Two propeller blades must fold back when an aircraft's motor stops and swing open when it spins. Design the hub that carries them, measured from the shaft axis.

- Propeller: 356 mm across. Each blade's tip is 157 mm from its pivot.
- Blade root: 8 mm wide, rounded to 4.5 mm about the pivot, with a square heel and a flat that can serve as stops. Travel: 90°, from folded aft to open.
- Pivot: M3 bolt with a 2.98 mm shank, plain for 13 mm under the head.
- Seat: spigot 7.96 mm across and 7.5 mm long. A 2 mm drive pin stands 7 mm off the axis, and a washer 20 mm across clamps from behind.
- At 10,000 rpm each blade pulls outward with an estimated 920 N. Drive torque is 0.9 N m, thrust 44 N.
- Used outdoors; 3,000 a year.

The blades' pull governs, and plastic cheeks would creep under it. The hub is milled from 6061-T6 flat bar with the pivots upright, so both forks and pivot holes come from one set-up and stay in line. Black anodising protects it.

Half the diameter less the blade's 157 mm puts the pivots 21 mm from the axis. The body is 50 mm long, 14 mm wide and 8 mm thick, so the washer clamps it and not the 7.5 mm spigot.

Each fork is 8.2 mm wide, with 0.1 mm beside each face of the root, and leaves cheeks of 2.9 mm. A cheek carries 460 N across (8 − 3.1) × 2.9 = 14.2 mm², or 32 MPa. The far cheek has only 1.9 mm on plain shank, which makes 460 / (1.9 × 2.98) = 81 MPa of bearing pressure.

The fork's floor lies 0.1 mm behind the blade's heel. The root's square faces meet it at both ends of travel, so no separate stop is needed.

The part in CadQuery (millimetres):

```python
"""Yoke."""

import cadquery as cq

SPIGOT_D = 8
DOWEL_D = 2
DOWEL_R = 7
YOKE_T, YOKE_WIDTH, PIVOT_R, PIVOT_D, FORK_WIDTH, FORK_CLEAR = 8, 14, 21, 3, 8.2, 0.1
EYE_R = 4.5

FORK_FLOOR = PIVOT_R - EYE_R - FORK_CLEAR
PIVOT_HOLE, DOWEL_HOLE = PIVOT_D + 0.1, DOWEL_D + 0.1

forks = (
    cq.Workplane("XY")
    .pushPoints([(FORK_FLOOR + PIVOT_R / 2, 0), (-FORK_FLOOR - PIVOT_R / 2, 0)])
    .box(PIVOT_R, FORK_WIDTH, YOKE_T + 1)
)

yoke = (
    cq.Workplane("XZ")
    .slot2D(2 * PIVOT_R + YOKE_T, YOKE_T)
    .pushPoints([(PIVOT_R, 0), (-PIVOT_R, 0)])
    .circle(PIVOT_HOLE / 2)
    .extrude(YOKE_WIDTH / 2, both=True)
    .cut(forks)
    .faces(">Z")
    .workplane(origin=(0, 0, 0))
    .hole(SPIGOT_D)
    .faces("<Z")
    .edges("%CIRCLE")
    .chamfer(0.5)
    .faces(">Z")
    .workplane(origin=(DOWEL_R, 0, 0))
    .hole(DOWEL_HOLE)
)

result = yoke
```
